Spilled drinks must not reach the battery below a robot's service hatch, and this part closes the joint; the hatch is opened only for service, and 2,000 are needed a year. It lies on a flat ledge round an opening of 226 x 256 mm with 6 mm corners. From the opening's centre, the hatch presses on it with a rib 1.8 mm wide, along a rectangle of 234 x 264 mm, which stops 2 mm above the ledge, and the hatch's six screw seats, 12.5 mm across, stand on the ledge at ±70/±142 and ±127/0 mm.

The rib stops at a fixed height, because the screw seats stand solid on the ledge, so the seal only has to be thicker than the gap. Foam of 3 mm is squeezed to 2 mm under the rib, by a third, and six screws manage that easily.

The frame is 6 mm wide, 240 x 270 mm outside, and centred under the rib, with about 2 mm to spare on each side for a hatch that sits askew. It keeps 1 mm away from the opening and 0.75 mm from the screw seats. A wider frame would get under the seats and hold the hatch up.

It is cut in one piece on a steel-rule die, so no corner has a butt joint that could leak. The foam is self-adhesive and stays on the ledge when the hatch comes off. It must be closed-cell, such as EPDM: open-cell foam, squeezed by only a third, would soak up a spilled drink and let it through to the battery.

The part in FreeCAD (millimetres):

```python
"""Hatch seal. ."""

import FreeCAD as App
import Part
from FreeCAD import Vector

HATCH_WAY = (226, 256, 6)
HATCH_SEAL_W = 6
HATCH_SEAL_FREE = 3


def widened(size, margin):
    """A rounded rectangle, from its width, length and radius."""
    radius = size[2] + margin
    x = size[0] / 2 + margin - radius
    y = size[1] / 2 + margin - radius
    up = Vector(0, 0, 1)
    corners = [
        Part.makeCircle(radius, Vector(x, y, 0), up, 0, 90),
        Part.makeCircle(radius, Vector(-x, y, 0), up, 90, 180),
        Part.makeCircle(radius, Vector(-x, -y, 0), up, 180, 270),
        Part.makeCircle(radius, Vector(x, -y, 0), up, 270, 360),
    ]
    edges = []
    for corner, following in zip(corners, corners[1:] + corners[:1]):
        side = Part.makeLine(corner.Vertexes[-1].Point, following.Vertexes[0].Point)
        edges += [corner, side]
    return Part.Face(Part.Wire(edges))


HATCH_SEAL = tuple(size + 2 * (1 + HATCH_SEAL_W) for size in HATCH_WAY[:2]) + (1 + HATCH_SEAL_W,)

seal = widened(HATCH_SEAL, 0).extrude(Vector(0, 0, HATCH_SEAL_FREE))
seal = seal.cut(widened(HATCH_SEAL, -HATCH_SEAL_W).extrude(Vector(0, 0, HATCH_SEAL_FREE)))

result = seal
Part.show(result)
```
